Under each rotor of a small drone, a cover closes the motor pod and carries the foot that the drone lands on. Take heights z toward the ground from the arm's seam, and x outward from the rotor axis, mm.

- Arm: rim at z 6.2, radius 12.2 round the axis, drawn out to x -27.4 on the body side. Screw posts of 3.4 end at the same height, at x -23.8 and 14.6. They take 1.4 x 6 tapping screws with heads 2.7 across.
- Motor: 8.5 across at x -10, its rear face at z 10.3. It is only pushed into its seat and must not creep out.
- Lamp board: 11.2 across, on the axis, its face toward the rotor at z 15.9. Its small plug and leads drop through from the ground side.
- Foot cap: 13.6 across, bore 11.5, starts at z 14.8.

The motor's cooling air, carrying 1.8 W, leaves here. A landing puts 5 N on the foot. 400,000 a year.

Air has to get out where the landing load comes in, so I make the cover a cone with slots that run outward and leave ribs between them to carry the foot. There are eight, 1.7 mm wide; the one over the motor is longer.

The cone shrinks from the pod's teardrop outline to the round foot. It ends in a neck 11.3 mm across, which centres the cap and seats the lamp board, and its 9.3 mm bore passes the lamp's plug.

Two pegs reach up to within 0.2 mm of the motor's rear face and keep it in its seat. At the tail the screw head sinks into a well with a 1.6 mm floor; at the outer end it sits on a 2 mm ear.

It is an ABS injection moulding with 1 mm walls. Slots, pegs and bores all lie along z, so no side cores are needed.

The part in FreeCAD (millimetres):

```python
"""Pod cover."""

import math

import FreeCAD as App
import Part
from FreeCAD import Vector

DRAFT, PIN_DRAFT = 1.0, 0.6
WALL = 1.0
PLAY = 0.1
CLEAR_D = 1.6
WELL_D = 3.0
BOSS_D = 5.2
POD_R = 12.2
FOOT_R = 6.8


def polar(r, degrees):
    return r * math.cos(math.radians(degrees)), r * math.sin(math.radians(degrees))


POD = (*(polar(POD_R, a) for a in (0, 30, 60, 90, 112)), (-10, 8.4), (-15, 5.7), (-20, 4.35), (-24, 3.9), (-26.4, 2.6), (-27.4, 0))
FOOT = tuple(polar(FOOT_R, a) for a in (0, 25, 50, 75, 95, 115, 133, 150, 163, 172, 180))
PLINTH_Z = 6.2
CONE_Z = 14.8
COVER = ((PLINTH_Z, 0, 0), (8.4, 0.01, 0.1), (10.2, 0.01, 0.15), (10.4, 0.12, 0.3), (11.9, 0.55, 0.2), (CONE_Z, 1, 0))
TAIL_X, TAIL_FLOOR, EAR_X, EAR_D, EAR_T = -23.8, 1.6, 14.6, 3.8, 2.0
POD_VENTS, POD_VENT_W, POD_VENT_R, MOTOR_VENT_END = 8, 1.7, (7.3, 10.8), 11.8
NECK_R = 5.65
NECK_Z = 15.9
MODULE = 0.4
PINION_TEETH = 10
WHEEL_TEETH = 40
MOTOR_X = -MODULE * (PINION_TEETH + WHEEL_TEETH) / 2
MOTOR_L = 20
MOTOR_Z = -9.7
MOTOR_BACK = MOTOR_Z + MOTOR_L
MOTOR_STOPS = [(MOTOR_X + 2, s * 2.6) for s in (-1, 1)]


def tan(degrees):
    return math.tan(math.radians(degrees))


def peg(d, root, tip, draft=PIN_DRAFT):
    """A drafted boss or core pin, d across at its tip."""
    length = abs(tip - root)
    base, way = Vector(0, 0, root), Vector(0, 0, tip - root)
    if draft:
        return Part.makeCone(d / 2 + length * tan(draft), d / 2, length, base, way)
    return Part.makeCylinder(d / 2, length, base, way)


def slab(x, y, root, tip, draft=PIN_DRAFT):
    """A drafted rib or blade, x by y at its tip."""
    more = abs(tip - root) * tan(draft)
    wires = []
    for z, grow in ((root, more), (tip, 0)):
        a, b = x / 2 + grow, y / 2 + grow
        corners = [Vector(-a, -b, z), Vector(a, -b, z), Vector(a, b, z), Vector(-a, b, z)]
        wires.append(Part.makePolygon(corners + corners[:1]))
    return Part.makeLoft(wires, True, True)


def slot(near, far, width, z):
    """A slot's outline along x, with its end centres at near and far."""
    r = width / 2
    a, b, c, d = Vector(near, -r, z), Vector(far, -r, z), Vector(far, r, z), Vector(near, r, z)
    return Part.Wire([
        Part.LineSegment(a, b).toShape(),
        Part.Arc(b, Vector(far + r, 0, z), c).toShape(),
        Part.LineSegment(c, d).toShape(),
        Part.Arc(d, Vector(near - r, 0, z), a).toShape(),
    ])


def both_sides(half):
    return [*half, *((x, -y) for x, y in half[-2:0:-1])]


def mix(a, b, share):
    return tuple(p + (q - p) * share for p, q in zip(a, b))


def eased(rows, count=13):
    """Waterlines along the Bezier curve that has these rows as its corners: it never overshoots them."""
    def at(corners, t):
        return corners[0] if len(corners) == 1 else at([mix(a, b, t) for a, b in zip(corners, corners[1:])], t)
    return [at(rows, k / (count - 1)) for k in range(count)]


def waterline(points, spacing):
    """A closed cubic spline through the points, its knots as far apart as the points of spacing."""
    gaps = [math.dist(a, b) for a, b in zip(spacing, spacing[1:] + spacing[:1])]
    count = len(gaps)
    start = points[0]
    way = (points[1] - points[-1]).normalize() * ((points[1] - start).Length / gaps[0])

    # the poles follow from a tridiagonal system: eliminate forwards, then substitute back
    spans = [0.0, *gaps, 0.0]
    poles, shares = [start + way * (gaps[0] / 3)], [0.0]
    for i in range(1, count):
        a, b, c, d = spans[i - 1:i + 3]
        low, high = c * c / (a + b + c), b * b / (b + c + d)
        pivot = b + c - low - high - low * shares[-1]
        poles.append((points[i] * (b + c) - poles[-1] * low) * (1 / pivot))
        shares.append(high / pivot)
    poles.append(start - way * (gaps[-1] / 3))
    for i in range(count - 1, 0, -1):
        poles[i] = poles[i] - poles[i + 1] * shares[i]

    knots = [sum(gaps[:k], 0.0) for k in range(count + 1)]
    curve = Part.BSplineCurve()
    curve.buildFromPolesMultsKnots([start, *poles, start], [4] + [1] * (count - 1) + [4], knots, False, 3)
    return Part.Wire([curve.toShape()])


def skin(rings, inset, spacing):
    """A smooth solid through rings of points, from its open rim to its flat top; with an inset, the room in it."""
    wires = []
    for k, ring in enumerate(rings):
        t, points = k / (len(rings) - 1), []
        for a, b, c, below, above in zip(ring[-1:] + ring, ring, ring[1:] + ring[:1], rings[max(k - 1, 0)], rings[min(k + 1, len(rings) - 1)]):
            along = (c - b).normalize() + (b - a).normalize()
            out = along.cross(above - below if k else Vector(0, 0, 1)).normalize()
            points.append(b - Vector(out.x, out.y, out.z * (1 - (1 - t) ** 8 - t ** 8) + t ** 8) * inset)
        wires.append(waterline(points, spacing))
    return Part.makeLoft(wires, True, False, False, 8)


def pod(levels, top, inset=0.0):
    """A teardrop that runs from the pod's outline into another."""
    def between(share):
        return both_sides([mix(a, b, share) for a, b in zip(POD, top)])
    rings = [[Vector(x - set_in * (x + 3) / (POD_R + 3), y - set_in * y / POD_R, z) for x, y in between(share)] for z, share, set_in in eased(levels)]
    return skin(rings, inset, between(0.4))


def pod_vents():
    """Slots round the cone; the one over the motor is longer."""
    vents = []
    for k in range(POD_VENTS):
        near, far = POD_VENT_R[0] + POD_VENT_W / 2, (MOTOR_VENT_END if 2 * k == POD_VENTS else POD_VENT_R[1]) - POD_VENT_W / 2
        vent = Part.Face(slot(near, far, POD_VENT_W, CONE_Z + 1)).extrude(Vector(0, 0, PLINTH_Z - CONE_Z))
        vents.append(vent.rotated(Vector(0, 0, 0), Vector(0, 0, 1), 360 * k / POD_VENTS))
    return vents


tail, ear = Vector(TAIL_X, 0, 0), Vector(EAR_X, 0, 0)

room = pod(COVER, FOOT, WALL).fuse(peg(2 * (NECK_R - WALL), CONE_Z - 2, NECK_Z + 1, DRAFT))
room = room.cut(peg(BOSS_D, CONE_Z, PLINTH_Z).translated(tail))
room = room.cut(slab(6, 9, CONE_Z, PLINTH_Z).translated(Vector(TAIL_X - 2.5, 0, 0)))
for x, y in MOTOR_STOPS:  # keep the motor in its socket
    room = room.cut(peg(1.6, CONE_Z, MOTOR_BACK + 2 * PLAY).translated(Vector(x, y, 0)))

cover = pod(COVER, FOOT).fuse(peg(2 * NECK_R, CONE_Z - 0.5, NECK_Z, 0))
cover = cover.fuse(Part.makeLoft([  # ear
    slot(EAR_X - 3, EAR_X, EAR_D, PLINTH_Z),
    slot(EAR_X - 3, EAR_X, EAR_D - 2 * EAR_T * tan(DRAFT), PLINTH_Z + EAR_T),
], True, True)).removeSplitter()
cover = cover.cut(room)
for vent in pod_vents():
    cover = cover.cut(vent)
for place in (tail, ear):
    cover = cover.cut(peg(CLEAR_D, PLINTH_Z - 1, PLINTH_Z + 3, 0).translated(place))
cover = cover.cut(peg(WELL_D, CONE_Z, PLINTH_Z + TAIL_FLOOR).translated(tail))

result = cover
Part.show(result)
```
